A servo motor hangs under a steel carrier and drives a wafer chuck by toothed belt. The part wanted holds the motor and lets a fitter slacken and tension the belt.

Datum: the motor's axis in its normal position, at the carrier's underside, seen from above.

- Carrier: two M8 threads at x = ±62, y = 0, and an opening of 54 for the motor's pulley.
- Motor, 2.4 kg: flange 80 square, pilot 70 x 3 high, four holes for M6 on a circle of 90, at 45° to x.
- The chuck's pulley lies 210.7 away, at 154.7° from +x.
- The motor must move 8 toward that pulley, to lift the belt over the flanges, and 3 away from it, to tension the belt.
- Peak belt force: 7.2 N m / 0.0191 m = 377 N.
- It rides under a turning table, sheltered from spray, in a clean room.
- Production: 90 a year.

The motor has to slide along the belt's line, which doesn't match the line through the carrier's two threads. The two slots are therefore cut at 154.7°, parallel to the belt. The plate then moves straight toward the chuck without twisting the pulley.

Each slot is 9 wide for M8 and 20 long, which gives the 11 of travel. They lie in two ears, 160 over their tips and 40 wide, on a body 88 square that backs the motor's flange.

A flat part with slots at an odd angle suits laser cutting, which needs no tool of its own. S235 of 6.35 gives the motor's M6 screws six turns of thread, so no nuts have to be held behind the plate. It also takes up the whole of the motor's 3 high pilot. That hole is 70.3, a loose fit, because the belt is set by sliding the plate anyway. Zinc plating keeps rust out of the clean room.

The model, in build123d:

```python
"""Large motor plate."""

import math
from collections import namedtuple
from build123d import *

CHUCK_R = 220
ADD, CUT = Mode.ADD, Mode.SUBTRACT
RIGHT = (1, 0, 0)
BACK = (0, 1, 0)
UP = (0, 0, 1)
DOWN = (0, 0, -1)
HERE = Location()
G_EIGHTH, G_QUARTER, G_HALF = 9.73, 13.16, 20.96  # pipe threads, ISO 228
PITCH = {3: 0.5, 4: 0.7, 5: 0.8, 6: 1, 8: 1.25, 10: 1.5, 12: 1.75, 16: 2, 20: 2.5, 24: 3, G_EIGHTH: 0.907, G_QUARTER: 1.337, G_HALF: 1.814}
CLEAR = {3: 3.4, 4: 4.5, 5: 5.5, 6: 6.6, 8: 9, 10: 11, 12: 13.5, 16: 17.5}
Screws = namedtuple("Screws", "kind d length seats")


def frame(origin, z=UP, x=None):
    """A place at origin whose z and x point these ways."""
    return Location(Plane(origin, x_dir=x or (BACK if abs(z[0]) > 0.5 else RIGHT), z_dir=z))


def places(at):
    """One place or point, or a list of them, as a list of places."""
    return [p if isinstance(p, Location) else Location(p) for p in (at if isinstance(at, list) else [at])]


def each(outer, inner):
    return [a * b for a in places(outer) for b in places(inner)]


def pm(size, middle=0):
    return (middle - size, middle + size)


def polar(r, angle, z=0):
    return (r * math.cos(math.radians(angle)), r * math.sin(math.radians(angle)), z)


def ring(d, count, z=0, start=0):
    return [polar(d / 2, start + 360 * k / count, z) for k in range(count)]


def grid(xs, ys, zs=0):
    xs, ys, zs = (v if isinstance(v, (tuple, list, range)) else [v] for v in (xs, ys, zs))
    return [(x, y, z) for x in xs for y in ys for z in zs]


def outline(points):
    """A face through corners (u, v) or (u, v, radius)."""
    corners, edges = [], []
    for before, corner, after in zip(points[-1:] + points[:-1], points, points[1:] + points[:1]):
        at, r = Vector(corner[:2]), corner[2] if len(corner) > 2 else 0
        a, b = (Vector(before[:2]) - at).normalized(), (Vector(after[:2]) - at).normalized()
        half = math.radians(a.get_angle(b)) / 2
        corners.append([at + a * (r / math.tan(half)), at + (a + b).normalized() * (r / math.sin(half) - r), at + b * (r / math.tan(half))] if r else [at])
    for corner, after in zip(corners, corners[1:] + corners[:1]):
        if len(corner) == 3:
            edges.append(Edge.make_three_point_arc(*corner))
        if (after[0] - corner[-1]).length > 1e-6:
            edges.append(Edge.make_line(corner[-1], after[0]))
    return Face(Wire(edges))


def prism(points, span, axis="z", at=HERE, mode=ADD):
    """Extrudes an outline over span: points are (x, y) along z, (y, z) along x, (x, z) along y."""
    plane, way = {"z": (Plane.XY, 1), "x": (Plane.YZ, 1), "y": (Plane.XZ, -1)}[axis]
    for place in places(at):
        start = Plane(place * plane.offset(way * span[0]).location)
        with BuildSketch(start) as section:
            add(outline(points))
        extrude(section.sketch, amount=way * (span[1] - span[0]), dir=start.z_dir, mode=mode)


def block(x, y, z, r=0, axis="z", at=HERE, mode=ADD):
    """A box between these limits; its edges along axis are rounded with r."""
    if r:
        u, v, span = {"z": (x, y, z), "x": (y, z, x), "y": (x, z, y)}[axis]
        prism([(u[0], v[0], r), (u[1], v[0], r), (u[1], v[1], r), (u[0], v[1], r)], span, axis, at, mode)
    else:
        with Locations(*each(at, (sum(x) / 2, sum(y) / 2, sum(z) / 2))):
            Box(*(abs(b - a) for a, b in (x, y, z)), mode=mode)


def pocket(x, y, z, r=0, axis="z", at=HERE):
    block(x, y, z, r, axis, at, CUT)


def disc(d, z0, z1, at=HERE, mode=ADD):
    with Locations(*each(at, (0, 0, (z0 + z1) / 2))):
        Cylinder(d / 2, abs(z1 - z0), mode=mode)


def bore(d, z0, z1, at=HERE):
    disc(d, z0, z1, at, CUT)


def screws(d, length, points, way=UP, kind="Cap"):
    """A set of screws whose heads bear at these points and look this way."""
    return Screws(kind, d, length, [frame(p, way) for p in points])


def taps(joint, at=HERE):
    """Tapped holes for a set of screws, four pitches deeper than their tips."""
    bore(joint.d, -joint.length - 4 * PITCH[joint.d], 0, each(at, joint.seats))


Servo = namedtuple("Servo", "square circle screw spigot shaft out key torque peak")
SERVO_750 = Servo(80, 90, 6, 70, 19, 35, 6, 2.39, 7.2)
SERVO_FLANGE = 8


def servo_screws(s, length=16):
    return screws(s.screw, length, ring(s.circle, 4, -SERVO_FLANGE, 45), DOWN)


MotorPlate = namedtuple("MotorPlate", "piece servo thick ear screw heading opening")
CHUCK_MOTOR_R = 200
CHUCK_BELT = Vector(polar(CHUCK_MOTOR_R, 60)) - Vector(CHUCK_R, 0)
CHUCK_BELT_ANGLE = math.degrees(math.atan2(CHUCK_BELT.Y, CHUCK_BELT.X))
LARGE_PLATE = MotorPlate("Large motor plate", SERVO_750, 6.35, 62, 8, CHUCK_BELT_ANGLE + 30, 54)
SLACKEN, TAKE_UP = 8, 3  # it slides so far in, to lift the belt over the flanges, and out, to tension it
plate = LARGE_PLATE

s, slot = plate.servo, CLEAR[plate.screw] / 2
half, tip = s.square / 2 + 4, plate.ear + 2.5 * plate.screw - 2
side = [(half, -half, 6), (half, -20, 3), (tip, -20, 5), (tip, 20, 5), (half, 20, 3), (half, half, 6)]
with BuildPart() as p:
    prism(side + [(-x, y, r) for x, y, r in side[::-1]], (-plate.thick, 0))
    bore(s.spigot + 0.3, -plate.thick, 0)
    taps(servo_screws(s), (0, 0, -plate.thick))
    pocket((-SLACKEN - slot, TAKE_UP + slot), pm(slot), (-plate.thick, 0), slot, at=each(grid(pm(plate.ear), 0), Rot(0, 0, plate.heading)))

result = p.part
```
